A 125 g circuit breaker snaps on to a 35 mm rail by hand, and this sliding catch holds its lower side. From the rail's middle (x up) and face (y forward), the rail's lower edge lies at x -17.5, within 0.25 mm, with a lip 1 or 1.5 mm thick behind y 0; the case guides the catch in a groove 12.3 mm wide from y -3.55 to -0.8, and a 3 mm spring along x at y 0.7, seated at x -30.6 and 10 mm long at rest, pushes it upward with 3 to 7 N. A screwdriver coming from the front at x -42 must pull it back 2.8 mm, the case must be able to stop it both ways, and nothing may reach further back than y -5.5.

It slides on plastic under a light spring, so I mould it in acetal, which runs dry. The body is 12 mm wide and 2.5 mm thick, which leaves 0.1 to 0.15 mm in the groove.

The nose has a 45-degree ramp at the back. Pressing the breaker on drives the catch down until its nose passes the lip, and it then springs behind it.

The face toward the lip tapers from y -0.9 to -1.6, so the spring wedges both lips without rattle: the nose reaches 1.9 mm behind a 1 mm lip and 1.1 mm behind a 1.5 mm one. The last 0.9 mm is flat, so a pull on the breaker can't push the catch off the lip.

A lug 1.6 mm thick stands up to y 2. It takes the spring and meets the case's stops at both ends of travel. The eye for the screwdriver is 6 x 1.8 mm.

The model, in OpenSCAD:

```openscad
// Rail slide.

$fn = 96;

PLAY = 0.1;
END = 44;
BACK = -5;
// the face toward the lip tapers between these, and wedges lips of 1 and of 1.5
LIP_THIN = 0.9;
LIP_THICK = 1.6;
CLIP_HALF = 6;
CLIP_BACK = -3.4;
CLIP_NOSE = -15;
CLIP_HEEL = -19.2;
CLIP_EYE = [-42.8, -41];
CLIP_TRAVEL = 2.8;
LUG = [-20.6, -19];
LUG_TOP = 2;
CLIP = [
    [-END, CLIP_BACK],
    [CLIP_HEEL, CLIP_BACK],
    [CLIP_HEEL, BACK + PLAY],
    [CLIP_NOSE - CLIP_TRAVEL, BACK + PLAY],
    [CLIP_NOSE, -LIP_THICK - 0.5],
    [CLIP_NOSE, -LIP_THICK],
    [CLIP_NOSE - 0.9, -LIP_THICK],
    [CLIP_NOSE - 2.1, -LIP_THIN],
    [LUG[1], -LIP_THIN],
    [LUG[1], LUG_TOP],
    [LUG[0], LUG_TOP],
    [LUG[0], -LIP_THIN],
    [-END, -LIP_THIN]
];

difference() {
    linear_extrude(height = 2 * CLIP_HALF, center = true)
        polygon(CLIP);

    // eye for a screwdriver
    translate([CLIP_EYE[0], BACK, -CLIP_HALF / 2])
        cube([CLIP_EYE[1] - CLIP_EYE[0], -BACK, CLIP_HALF]);
}
```
